Labelled blanks slide onto a pile and are stopped by a hanging plate. This part carries that plate from the machine's frame and lets it be moved.

Datum: the centre line of a 45 mm wide profile beam, whose underside the part meets; its 10 mm slot runs along that line. Distances run from there toward the conveyor. The plate's stopping face must be set anywhere from 90 to 265 mm. The plate has one slot, for M6, which lies in the direction of travel. Its screws can sit up to 50 mm apart, and the slot's middle is 40 mm behind the stopping face.

A sheet fence also lies on the part's top and needs an M5 thread at 133.5 mm, 17 mm to the rear of the middle.

The blanks weigh 0.1 kg, but someone lifting out the pile may lean on the free end with 100 N. Ten a year.

The part is a short cantilever full of threads, so it is sawn from 50 x 10 mm 6061-T6 flat bar, then drilled and tapped. It is 270 mm long and is held by two M6 screws, 15 mm either side of its middle, in the beam's slot.

Nine M6 threads run along it at 25 mm steps, from 27.5 to 227.5 mm. Two neighbouring screws hold the plate and keep it from turning. They use 25 mm of the slot's 50, and the other 25 is free travel, just one step, so the plate can stand anywhere in its range.

The weakest section is at the two fixing screws: 50 mm less two 6.6 mm holes, 10 mm thick. There 100 N at 247.5 mm gives 24,750 / 613 = 40 MPa, far below this alloy's yield. The free end sags about 1.8 mm. One M5 thread takes the fence.

Sawing leaves sharp edges that can cut, and the bar's free end lies where hands lift out the pile. So all its outer edges are broken by 0.3 mm after sawing.

CAD program (FreeCAD, mm):

```python
"""Stop rail. z = 0 is its top and y = 0 its middle; the beam's centre line is at x = STACKER_X, the conveyor lies toward -x and the rear toward +y"""

import FreeCAD as App
import Part
from FreeCAD import Vector

STACKER_X = 1412.5
END_STOP_X = 1255
STOP_RAIL, STOP_RAIL_X, STOP_RAIL_HOLES, STOP_RAIL_SCREWS = (50, 10), (1165, 1435), range(1185, 1386, 25), (-15, 15)
FENCE_TIE = 17
EDGE_BREAK = 0.3  # on the outer edges, which hands meet
Z = Vector(0, 0, 1)
CLEAR = {3: 3.4, 4: 4.5, 5: 5.5, 6: 6.6, 8: 9, 10: 11, 12: 13.5}


def both(half):
    return -half, half


def block(x, y, z):
    """A box between two values on each axis."""
    return Part.makeBox(max(x) - min(x), max(y) - min(y), max(z) - min(z), Vector(min(x), min(y), min(z)))


def rods(d, points, way, length):
    """A cylinder from each point along a way."""
    return [Part.makeCylinder(d / 2, length, Vector(*p), way) for p in points]


width, high = STOP_RAIL
piece = block(STOP_RAIL_X, both(width / 2), (-high, 0))
piece = piece.makeChamfer(EDGE_BREAK, piece.Edges)
holes = rods(6, [(x, 0, 0) for x in STOP_RAIL_HOLES], -Z, high)
holes += rods(5, [(END_STOP_X + 24, FENCE_TIE, 0)], -Z, high)
holes += rods(CLEAR[6], [(STACKER_X, y, 0) for y in STOP_RAIL_SCREWS], -Z, high)

result = piece.cut(holes)
Part.show(result)
```
